One beam along each side of an AGV's deck holds a row of 12 overhung pallet rollers, and 160 beams are built a year. From the middle of the row, the roller axles stand 142.9 mm apart, the last of them at ±786 mm; each has a 25 mm shank that enters the beam's face and ends in a shoulder 44 mm in, followed by an 18 mm spigot and an M16 nut. The pallet presses 110 mm in front of that face, with up to 6.5 kN on any roller, and 9.8 kN on the last one as it crosses the edge, while the beam rests on two feet, 100 mm wide, at ±305 mm, 60 mm below the axles, and carries a guide rail's angle 60 mm above them, between side plates 1,680 mm apart.

Overhung rollers twist a beam as well as bend it, so a closed section pays: this is 120 x 50 x 6 mm box in S235, sawn to 1,670 mm.

At the last roller, 9.8 kN acts 431 mm beyond the foot. That gives 4.2 kN m over 48,200 mm³, or 88 MPa. The twist of 9.8 kN x 135 mm adds about 22 MPa of shear.

The two walls also hold each axle as a pair of supports 44 mm apart. With 9.8 kN on the last roller, the near wall takes 9.8 x 157 / 44 = 35 kN, which presses its 25 mm hole with about 233 MPa, just under the yield of 235.

The far hole is only 18 mm, so the axle's shoulder pulls up against the far wall's inside. Both walls are drilled and reamed in line after the feet and angle are welded on, since welding would bend the row.

CAD program (CadQuery, mm):

```python
"""Roller beam."""

import cadquery as cq

CHAIN_PITCH = 15.875
ROLLER_SPAN = 9
ROLLERS = 12
ROLLER_PITCH = ROLLER_SPAN * CHAIN_PITCH
ROLLER_Y = [(k - (ROLLERS - 1) / 2) * ROLLER_PITCH for k in range(ROLLERS)]
AXLE_SEATS = (25, 18)  # in the beam's inner and outer wall
BEAM = (50, 120, 6)
BEAM_HALF = 835


def bore(d, depth, points):
    return cq.Workplane("XY").pushPoints(points).circle(d / 2).extrude(depth)


def make_roller_beam():
    """. z runs through the stub axles' holes, from the outer wall toward the rollers."""
    wide, high, wall = BEAM
    hollow = (
        cq.Workplane("XY")
        .box(2 * BEAM_HALF, high - 2 * wall, wide - 2 * wall)
        .edges("|X")
        .fillet(wall)
    )
    beam = (
        cq.Workplane("XY")
        .box(2 * BEAM_HALF, high, wide)
        .edges("|X")
        .fillet(2 * wall)
        .cut(hollow)
    )
    seats = [(y, 0) for y in ROLLER_Y]
    return beam.cut(bore(AXLE_SEATS[0], wide, seats)).cut(bore(AXLE_SEATS[1], -wide, seats))


result = make_roller_beam()
```
